One pin design is to carry two different pulleys on a stacker's mast.

- Chain pulley: it turns on a 25 mm bore composite bush, 25 wide, between two welded cheeks 10 thick and 28 apart. Two pulls of chain load it with 17.8 kN.
- Hose pulley: bore 25.2, width 34, between cheeks 6 thick and 36 apart, lightly loaded.
- Both pairs of cheeks are 48 over their outsides, with holes reamed to 25. Allow 2 for shims that take up the welding tolerance.
- The pulleys turn under load at every lift, and the pin itself must not turn.
- It goes in from one side and must come out again for service. At the chain pulley it goes in from the mast's outside, before the lift cylinder is fitted. That cylinder then stands beside the outer cheek, its barrel 41 away and its rod 50.
- Indoors, little lubrication. Two per truck, 240 a year.

The bush sets the surface: it wants a hard, smooth journal. I turn the pin from 42CrMo4, induction harden it, grind it and black it. At 25 mm it bends under the chain load with 8.9 kN × (19 − 6.25) mm / 1,534 mm³ = 74 MPa, which is low for this steel.

A 33 mm head stops the pin on one side. Under it, 9 mm of the shank are 0.04 over size and sit tight in the cheek, so the pin can't turn. The rest is 24.95 and slides through. In the thin cheek the tight length stands out by 3 mm, but the hose pulley's bore of 25.2 clears it.

At the far end a groove for a standard 25 mm circlip starts 50.2 mm from the head, just past the 48 mm of cheeks and 2 mm of shims. With the clip off, the pin drives out towards its head. At the hose pulley its way is free. At the chain pulley it must travel 54.5 mm to leave the cheeks, and its 4 mm head meets the lift cylinder's rod after 46 mm. For service there, the mast is first raised until this pulley stands 200 mm higher, and its moving stages are propped so that the chain hangs slack. With everyone clear of the forks, the lowering valve is opened until they are right down and the lift cylinders hold no pressure, and it stays open. Then the rod's nut comes off, the rod is pushed right down into its barrel, and the pin can come out.

CAD program (CadQuery, mm):

```python
"""Short pulley pin."""

import math
import cadquery as cq

CIRCLIP = {16: (15.2, 1, 2.2, 3.7), 25: (23.9, 1.2, 3, 4.4)}  # DIN 471: groove, thickness, width, lug
PIN_D = 25
PIN_PLAY = 0.05
PIN_PRESS = 0.04
PIN_HEAD = 4
PIN_TAIL = 4.5
CENTRE_DEPTH = 3.5
SHIM_T = 2
PULLEY_W = 26
PULLEY_CHEEK_T = 10
SHORT_PIN_GRIP = PULLEY_W + 2 + 2 * PULLEY_CHEEK_T


def slope(degrees):
    return math.tan(math.radians(degrees))


def turned(*profile):
    """Revolves corners (radius, z) about z."""
    return cq.Workplane("XZ").polyline(profile).close().revolve(360, (0, 0, 0), (0, 1, 0))


def pin_profile(d, grip, seat):
    """A pin that hangs from its head on z = 0: tight over its seat, with a DIN 471 groove just past the grip."""
    r, (groove, clip, _, _), end = (d - PIN_PLAY) / 2, CIRCLIP[d], -grip - PIN_TAIL
    near, far = -grip - 0.2, -grip - 0.3 - clip
    neck = [(d / 2 + PIN_PRESS / 2, 0), (d / 2 + PIN_PRESS / 2, -seat), (r, -seat - 0.5)] if seat else [(r, 0)]
    return [
        (0, PIN_HEAD),
        (d / 2 + 3.5, PIN_HEAD),
        (d / 2 + 4, PIN_HEAD - 0.5),
        (d / 2 + 4, 0),
        *neck,
        (r, near),
        (groove / 2, near),
        (groove / 2, far),
        (r, far),
        (r, end + 1),
        (r - 1, end),
        (CENTRE_DEPTH * slope(30), end),
        (0, end + CENTRE_DEPTH),
    ]


SHORT_PULLEY_PIN = (PIN_D, SHORT_PIN_GRIP + SHIM_T, 9)

result = turned(*pin_profile(*SHORT_PULLEY_PIN))
```
